Background: a refrigerant pressure gauge looks out through the front panel of a chiller, and must stay in place when that panel is taken off. Design what holds it to the cabinet's front post. The datum is the gauge's axis, seen from the front.

- The gauge has an M50 × 1.5 body and a 60 mm bezel that seats from the front. A 55 mm ring nut tightens from behind. It weighs 0.13 kg.
- The post's flat front face lies to the left, from 27.8 to 46.8 mm off the axis. It has two M4 threads 37 mm left of the axis, 21 mm above and below it.
- The bezel's seat must lie 2.5 mm in front of the post's face.
- The panel's inner face is 4.8 mm ahead of that seat.
- Someone may push on the gauge with 50 N.
- 400 a year.

The seat lies 2.5 mm ahead of the post, so a flat plate of 2.5 mm S235 screwed to the post's face puts it there without a bend. It is laser-cut, tumbled and powder-coated.

The plate is 82 × 66 mm and set 5 mm toward the post. Its left edge is then 46 mm from the axis and stays on the post's flat. A 50.5 mm hole takes the gauge's body, and two 4.5 mm holes match the post's threads. They lie 42.5 mm from the axis, so an 8 mm screw head clears the bezel by 8.5 mm. The heads are 3.1 mm high and clear the panel too.

A 50 N push on the bezel's far edge bends the plate at the post's edge, 57.8 mm away. There it is a full 66 mm wide: 50 × 57.8 / (66 × 2.5² / 6) = 42 MPa, far below yield. Round the hole the plate is narrower, but there bezel and ring nut clamp and stiffen it.

The part in FreeCAD (millimetres):

```python
"""Gauge bracket."""

import FreeCAD as App
import Part
from FreeCAD import Vector

SIDES = (-1, 1)
M50 = (50, 1.5)
CLEAR_M4 = 4.5
REAR_SCREW_X = 170
SHEET = 2.5
GAUGE = (-133, 499)
GAUGE_SCREWS = 42


def bore(d, x, y):
    return Part.makeCylinder(d / 2, SHEET + 2, Vector(x, y, -SHEET - 1))


size = (82, 66)
plate = Part.makeBox(size[0], size[1], SHEET, Vector(-5 - size[0] / 2, -size[1] / 2, -SHEET))
plate = plate.makeFillet(3, [e for e in plate.Edges if e.BoundBox.ZLength > SHEET / 2])

screw_x = -REAR_SCREW_X - GAUGE[0]
holes = [bore(M50[0] + 0.5, 0, 0)]
holes += [bore(CLEAR_M4, screw_x, s * GAUGE_SCREWS / 2) for s in SIDES]
bracket = plate.cut(holes)

result = bracket
Part.show(result)
```
